A jewellery-box drawer made of bare boards, 303.5 mm wide, 169 mm deep and 35 mm high with 4 mm walls, needs a covering for its outside and rim. It slides on a fabric-lined floor in a bay 306 mm wide and 37 mm high, without runners, and weighs up to 1.3 kg full. A separate face is fixed to its front by two M2 screws, 11 mm either side of the middle and 21.5 mm above the boards' underside, and an inner lining will later reach to 1 mm below the boards' top edge. Two drawers per box make 20,000 a year.

The covering is also the sliding surface, so I choose a thin suede fabric, 0.5 mm. It makes the drawer 304.5 mm wide and 36 mm high, which leaves 0.75 mm at each side and 1 mm above.

It is a single die-cut blank. The middle covers the underside, and each edge goes up 35 mm, over the 4 mm rim and 10 mm down the inside. The inner lining then overlaps that turn-in by about 9 mm and hides its raw edge. With no seam on the underside, nothing catches as the drawer slides.

At the corners, the front and back flaps run past the ends of the side flaps and cover them, so no board shows. Two 4 mm holes in the front let the M2 screws through with room to spare, so the glued fabric needs no exact placing.

CAD program (FreeCAD, mm):

```python
"""Drawer cover."""

import FreeCAD as App
import Part
from FreeCAD import Vector

SKIN = 0.5
WALL = 6
THIN = 4
TURN = 10
MITRE = 0.1
LAP = 25
WIDTH, DEPTH = 320, 193
SETBACK = 11
OUTER = WIDTH / 2 - SKIN
INNER = OUTER - WALL
CLEAR = INNER - SKIN
REAR = DEPTH - SKIN
BACK_Y = REAR - WALL
TRAY_REAR = BACK_Y - SKIN
DRAWER_H = 36
DRAWER_PLAY = 0.75
PULL_Z = 22
POST_X = (-11, 11)
POST_D = 4
DRAWER_W, DRAWER_D, FACE_T = 2 * (CLEAR - DRAWER_PLAY), TRAY_REAR - SETBACK, THIN + 2 * SKIN
BOX_W, BOX_D, BOX_H = DRAWER_W - 2 * SKIN, DRAWER_D - FACE_T - 2 * SKIN, DRAWER_H - 2 * SKIN
RADIUS = SKIN  # inside of the folds
BEND = RADIUS + SKIN  # outside of the folds


def rounded(width, grow, radius):
    """A bar along x, as thick and high as the board's edge and grown all round, with rounded long edges."""
    bar = Part.makeBox(width, THIN + 2 * grow, BOX_H + 2 * grow, Vector(-width / 2, -grow, -grow))
    long_edges = [e for e in bar.Edges if abs(e.tangentAt(e.FirstParameter).x) > 0.9]
    return bar.makeFillet(radius, long_edges)


def band(width):
    """A strip along x, folded up the board's edge, over its rim and down the inside."""
    below_turn = Part.makeBox(width, THIN, BOX_H - TURN + SKIN, Vector(-width / 2, BEND, -SKIN))
    return rounded(width, SKIN, BEND).cut(rounded(width, 0, RADIUS)).cut(below_turn)


def mitre(past):
    """Seen from above: how far an edge is cut back at its corners, by the distance in from the board's edge."""
    return [
        (-2 * SKIN, past),
        (0, past),
        (RADIUS / 3, RADIUS / 3 + MITRE),
        (THIN - SKIN, THIN - SKIN + MITRE),
        (THIN, THIN + RADIUS + MITRE),
        (LAP, THIN + RADIUS + MITRE),
    ]


def flange(length, reach, past):
    """A folded edge of the wrap, as if it were the front one."""
    half = length / 2
    right = [Vector(half - cut, y, -DRAWER_H) for y, cut in mitre(past)]
    left = [Vector(-p.x, p.y, p.z) for p in reversed(right)]
    outline = Part.makePolygon(right + left + right[:1])
    plan = Part.Face(outline).extrude(Vector(0, 0, 2 * DRAWER_H))
    return band(length + 2 * SKIN).common(plan).translated(Vector(0, -reach, 0))


# A sheet under z = 0 that is folded up round a board
sheet_w, sheet_d = BOX_W - 2 * RADIUS, BOX_D - 2 * RADIUS
result = Part.makeBox(sheet_w, sheet_d, SKIN, Vector(-sheet_w / 2, -sheet_d / 2, -SKIN))

# The front and back edges run past the corner and cover the ends of the others, so that no board shows.
front = flange(BOX_W, BOX_D / 2, -SKIN)
side = flange(BOX_D, BOX_W / 2, MITRE)
for k, edge in enumerate((front, side, front, side)):
    result = result.fuse(edge.rotated(Vector(0, 0, 0), Vector(0, 0, 1), 90 * k))

for x in POST_X:
    post = Part.makeCylinder(
        POST_D / 2, 2 * SKIN, Vector(x, -BOX_D / 2 - SKIN, PULL_Z - SKIN), Vector(0, 1, 0)
    )
    result = result.cut(post)

result = result.removeSplitter()
Part.show(result)
```
